We need the beam that carries a plotter's pen head out over the paper, fixed at one end only. x runs along it from the machine's rail centre, in mm.

- Support: a flat plate below, ending at x = 42, with M5 screws from below at x = −45 and 30.
- Head: 0.55 kg, its centre travelling from x = 81 to 299, on two wheels above, 34.5 either side of that centre, and one below, in line with it. Their rims have 45° flanks and a 5.4 flat; the axles lie 19.95 above and below the beam's centre.
- Drive belt: 6 wide, on edge at mid-height along both sides, between a pulley at x = −80 (16 across) and an idler at x = 351 (18 across).
- The idler's plate needs M5 fixings below at x = 318 and 332 and must slide to tension the belt. A cable bracket needs one M5 on top at x = −34.

Somebody will lean on the idler with 50 N. 500 a year.

Track above and below, a belt channel on each side and movable M5 fixings are all things a V-slot profile already has. So the arm is a length of 20 × 20 profile in 6063-T6, sawn and anodised black, with no drilling: slot nuts take every screw.

The slots' 90° flanks fit the wheels. The 6 mm belt fits the 6.2 mm slot necks and runs within the section's outline, which keeps the arm slim.

It is 400 mm long, from x = −60 to 340. That leaves 12 mm to the pulley and 2 mm to the idler's flange, and supports the head over its whole travel.

The section's second moment is about 7,000 mm⁴. With 50 N at the idler, stress at the outer screw is 50 × 321 / 700 = 23 MPa, and the arm bends about 1 mm beyond its plate. The head alone, at its far end, bends it less than 0.1 mm.

The model, in CadQuery:

```python
"""Arm, drawn along z: z = 0 is its end at x = -60."""

import cadquery as cq

PROFILE = 20
HALF = PROFILE / 2
SLOT_MOUTH, SLOT_NECK, SLOT_LIP = 9.4, 6.2, 2
SLOT_ROOM, SLOT_WALL, SLOT_FLOOR = 11, 3.5, 6.1
CORE_HOLE = 4.2
ARM_L = 400


def profile_outline(cells):
    """The corners of a V-slot section that is so many cells of 20 wide."""
    half_slot = [
        (SLOT_MOUTH / 2, 0),
        (SLOT_NECK / 2, (SLOT_MOUTH - SLOT_NECK) / 2),
        (SLOT_NECK / 2, SLOT_LIP),
        (SLOT_ROOM / 2, SLOT_LIP),
        (SLOT_ROOM / 2, SLOT_WALL),
        (SLOT_ROOM / 2 - SLOT_FLOOR + SLOT_WALL, SLOT_FLOOR),
    ]
    slot = [(-u, depth) for u, depth in half_slot] + half_slot[::-1]
    corners = []
    for (c, s), along, across in (((1, 0), cells, 1), ((0, 1), 1, cells), ((-1, 0), cells, 1), ((0, -1), 1, cells)):
        end = along * HALF - 0.6
        side = [(-end, 0), *[(u + (k - (along - 1) / 2) * PROFILE, depth) for k in range(along) for u, depth in slot], (end, 0)]
        corners += [(c * u - s * (depth - across * HALF), s * u + c * (depth - across * HALF)) for u, depth in side]
    return corners


def core_holes(cells):
    return [((k - (cells - 1) / 2) * PROFILE, 0) for k in range(cells)]


length = ARM_L

bar = (
    cq.Workplane("XY")
    .polyline(profile_outline(1))
    .close()
    .pushPoints(core_holes(1))
    .circle(CORE_HOLE / 2)
    .extrude(length)
)

result = bar
```
